- The load-bearing first segment of a prosthetic finger, under a plastic fairing.
- Datum: knuckle axis; v along the finger, u toward the palm.
- Knuckle: 4 mm axle through a stack of bearings and shims 10.6 mm wide. The fixed post between the cheeks is 8.6 mm wide and reaches 13.5 mm from the axis at the back.
- Middle joint: 4 mm axle at v = 34.5, through a bush 10.6 mm long.
- Drive pin: 2 mm, 11.8 mm long, at u = 7.5, v = 11.7. The link that pulls it is 3.6 mm wide, and the pin needs short support.
- A return spring's leg presses backward at u = -5, 14 mm below the middle joint.
- The fairing needs one locating point at the back.
- Loads: 25 kg hung at mid-length; up to 830 N on the drive pin in an overload.
- 500 a year.

Two cheeks must carry three pins in line and still let a post pass between them. I cut them in one piece from 1.5 mm stainless 304 and bend them up round a bridge, so no weld or screw holds them together. The holes are reamed after bending, which puts them in line.

The cheeks stand 10.8 mm apart at both joints, which leaves 0.2 mm of play over the 10.6 mm stacks. Between the joints they step in to 9 mm. That shortens the drive pin's span, and bending decides whether such a thin pin survives. The pin ends 0.1 mm inside each outer face, so at 830 N each cheek takes 415/(2 x 1.4) = 148 MPa under it. A lobe 2.5 mm in radius surrounds that hole, 0.02 mm tight.

The bridge lies 9.5 to 16 mm below the middle joint: beyond the sweep of the knuckle post, and just where the spring's leg needs a stop. A 2.6 mm hole in it locates the fairing.

The model, in FreeCAD:

```python
"""First phalanx short."""

import math
import FreeCAD as App
import Part
from FreeCAD import Vector

PHALANX = {"short": 34.5, "medium": 38, "long": 42}
DRIVE_PIN = (7.5, 11.7)
PIN = 2
PIN_TIGHT = 0.02
NYLON_PLAY = 0.3
SHEET = 1.5
BEND_R = 1.5
GAP_WIDE, GAP_WAIST = 10.8, 9
JOGGLE = (5, 8.5)  # from each pivot
CHEEK_R, LOBE_R, CHEEK_BACK = 4.2, 2.5, -3.3
BRIDGE, BRIDGE_U = (9.5, 16), -5  # below the middle joint; its inner face
AXLE = 4
FAIRING_PEG = 2.6
FRONT = App.Placement(Vector(0, 0, 0), App.Rotation(Vector(1, 0, 0), 90))
SIDE = App.Placement(Vector(0, 0, 0), App.Rotation(Vector(0, -1, 0), Vector(0, 0, 1), Vector(-1, 0, 0), "XYZ"))


def polar(r, angle, centre=(0, 0)):
    return centre[0] + r * math.cos(math.radians(angle)), centre[1] + r * math.sin(math.radians(angle))


def closed(turns):
    """A face from corners, each one point or the three of an arc."""
    edges = []
    for here, after in zip(turns, turns[1:] + turns[:1]):
        if len(here) == 3:
            edges.append(Part.Arc(*here).toShape())
        if (after[0] - here[-1]).Length > 1e-6:
            edges.append(Part.LineSegment(here[-1], after[0]).toShape())
    return Part.Face(Part.Wire(edges))


def outline(*corners):
    """A polygon of corners (x, y), or (x, y, radius) where they are rounded."""
    points, turns = [Vector(*c[:2]) for c in corners], []
    for k, (p, corner) in enumerate(zip(points, corners)):
        r = (*corner, 0)[2]
        if not r:
            turns.append([p])
            continue
        a, b = (points[k - 1] - p).normalize(), (points[(k + 1) % len(points)] - p).normalize()
        half = a.getAngle(b) / 2
        turns.append([p + a * (r / math.tan(half)), p + (a + b).normalize() * (r / math.sin(half) - r), p + b * (r / math.tan(half))])
    return closed(turns)


def wrap(*circles):
    """The outline of a band laid anticlockwise round circles (x, y, r); it passes inside those with a negative radius."""
    normals = [math.degrees(math.atan2(b[1] - a[1], b[0] - a[0]) - math.acos((a[2] - b[2]) / math.dist(a[:2], b[:2]))) for a, b in zip(circles, circles[1:] + circles[:1])]
    turns = []
    for k, (x, y, r) in enumerate(circles):
        sweep_angle = (normals[k] - normals[k - 1]) % 360 - 360 * (r < 0)
        turns.append([Vector(*polar(r, normals[k - 1] + sweep_angle * t, (x, y))) for t in ((0, 0.5, 1) if r else (0,))])
    return closed(turns)


def strip(line, radius=BEND_R):
    """The edge view of sheet that is bent along a centre line."""
    points, sides = [Vector(*p) for p in line], {1: [], -1: []}
    ways = [(b - a).normalize() for a, b in zip(points, points[1:])]
    for p, a, b in zip(points, ways[:1] + ways, ways + ways[-1:]):
        mitre, bend = Vector(0, 0, 1).cross(a + b) * (SHEET / 2 / (1 + a.dot(b))), a.cross(b).z
        for side, corners in sides.items():
            q = p + mitre * side
            corners.append((q.x, q.y, 0 if abs(bend) < 1e-9 else radius + SHEET * (bend * side < 0)))
    return outline(*sides[-1], *sides[1][::-1])


def extrude_both(face, amount, place):
    """A face drawn in XY, extruded by the amount each way and then placed."""
    solid = face.translated(Vector(0, 0, -amount)).extrude(Vector(0, 0, 2 * amount))
    return solid.transformed(place.toMatrix())


def rod(d, start, end):
    way = Vector(*end) - Vector(*start)
    return Part.makeCylinder(d / 2, way.Length, Vector(*start), way)


def cross_hole(d, p, x=(-20, 20)):
    return rod(d, (x[0], -p[0], p[1]), (x[1], -p[0], p[1]))


def cheek_outline(length, stretch=0):
    """The side of a first phalanx; stretch is what each joggle takes up in the flat."""
    top = length + 2 * stretch
    return wrap((0, 0, CHEEK_R), (CHEEK_R + 1.5, 7.3, -1.5), (DRIVE_PIN[0], DRIVE_PIN[1] + stretch, LOBE_R), (0, top, CHEEK_R), (CHEEK_BACK - 3, top - 4.5, -3), (CHEEK_BACK - 3, 4.5, -3))


def cheek_line(length, out=SHEET / 2):
    wide, waist = GAP_WIDE / 2 + out, GAP_WAIST / 2 + out
    return [(wide, -8), (wide, JOGGLE[0]), (waist, JOGGLE[1]), (waist, length - JOGGLE[1]), (wide, length - JOGGLE[0]), (wide, length + 8)]


def bridge_peg(length, d):
    v = length - sum(BRIDGE) / 2
    return rod(d, (0, -BRIDGE_U, v), (0, SHEET + NYLON_PLAY - BRIDGE_U, v))


length = PHALANX["short"]

inner, outer, top = GAP_WAIST / 2, GAP_WAIST / 2 + SHEET, -CHEEK_BACK - 1
cheek = extrude_both(strip(cheek_line(length)), 12, FRONT)
cheek = cheek.common(extrude_both(cheek_outline(length), 12, SIDE))
other_cheek = cheek.mirror(Vector(0, 0, 0), Vector(1, 0, 0))

bridge = outline((inner, top), (outer, top), (outer, SHEET - BRIDGE_U, BEND_R + SHEET), (-outer, SHEET - BRIDGE_U, BEND_R + SHEET), (-outer, top), (-inner, top), (-inner, -BRIDGE_U, BEND_R), (inner, -BRIDGE_U, BEND_R))
bridge = bridge.translated(Vector(0, 0, length - BRIDGE[1])).extrude(Vector(0, 0, BRIDGE[1] - BRIDGE[0]))

phalanx = cheek.multiFuse([other_cheek, bridge]).removeSplitter()
for hole in (cross_hole(AXLE, (0, 0)), cross_hole(AXLE, (0, length)), cross_hole(PIN - PIN_TIGHT, DRIVE_PIN), bridge_peg(length, FAIRING_PEG)):
    phalanx = phalanx.cut(hole)

result = phalanx.removeSplitter()
Part.show(result)
```
